- Fixed axle on which the two rear links of a walking toy's legs swing, 6 degrees each way. 100,000 a year.
- Measured along the axle from the toy's middle plane, in mm.
- It goes through a gearbox from left to right while the left side is open. The right wall's inner face is at 11. The hole there is 3.95 across over its last 2.5, which end at 28.25. On the left, fitted later, it is 4.15.
- A link turns on each end, with its hub from 28.5 to 34.5 and a 4.2 bore.
- Each link is kept on by a clip, DIN 6799 size 3.2, 0.6 thick.
- Loads on a link: 13 N up or down, when the toy stands on one heel, and at worst 40 N outward, when a child pulls the foot.
- The rod must not creep sideways.

The holes and the links' bores ask for a 4 mm rod. Strength is no problem: 13 N at the hub's middle, 3.25 mm beyond the boss, gives 13 × 3.25/6.28 = 7 MPa.

What needs care is where the rod stops. I head a collar on it, 5.6 mm across and 1.2 mm long, that comes to rest on the right wall's inner face. An assembler can press the rod in until it stops, and both ends then stand out equally. The 3.95 mm hole grips it.

That collar and the volume point to cold heading from steel wire, which wastes almost nothing. The clips' grooves are rolled in afterwards, 3.2 mm across and 0.65 mm wide. They begin 34.7 mm from the middle. Between the gearbox and its clip each 6 mm hub then has 0.45 mm of end play. A pull of 40 N on a groove's shoulder of 4.5 mm² is 9 MPa.

The rod runs 1.4 mm past each clip and is 73.4 mm long. Its ends are bevelled 0.3 mm to find the holes.

The model, in CadQuery:

```python
"""Link rod."""

import cadquery as cq

LEG_X = 38
CASE_WALL = 1.5
STRUT_X = -9.5
CASE_X = 12.5
LINK_ROD_D, LINK_HUB, LINK_CLIP = 4, 6, (3.2, 0.6, 7)  # E-clip DIN 6799 3.2: groove, thickness, diameter


def collar_length(d):
    return max(0.8, round(0.3 * d, 1))


def collar(d, face, way):
    """Diameter and ends of the collar that is headed on a rod, that way from the face on which its press fit stops."""
    return d + 1.6, *sorted((face, face + way * collar_length(d)))


def clip_x(hub):
    return LEG_X + STRUT_X + hub + 0.2


def pivot(d, hub, clip):
    """The rod of a strut or a link. Its collar lies on the inside of the case."""
    end = clip_x(hub) + clip[1] + 1.4
    return d, -end, end, collar(d, CASE_WALL - CASE_X, 1)


def rod_profile(d, x0, x1, thicker):
    thick, start, end = thicker
    r = d / 2
    return [(0, x0), (r - 0.3, x0), (r, x0 + 0.3), (r, start), (thick / 2, start), (thick / 2, end), (r, end), (r, x1 - 0.3), (r - 0.3, x1), (0, x1)]


def clip_grooves(hub, clip):
    inner, outer = clip_x(hub) - 0.025, clip_x(hub) + clip[1] + 0.025
    return [(-outer, -inner), (inner, outer)]


hub = LINK_HUB
clip = LINK_CLIP

rod = (
    cq.Workplane("XZ")
    .polyline(rod_profile(*pivot(LINK_ROD_D, hub, clip)))
    .close()
    .revolve(360, (0, 0), (0, 1))
)
for x0, x1 in clip_grooves(hub, clip):
    groove = cq.Workplane("XY", origin=(0, 0, x0)).circle(clip[2] / 2).circle(clip[0] / 2).extrude(x1 - x0)
    rod = rod.cut(groove)

result = rod
```
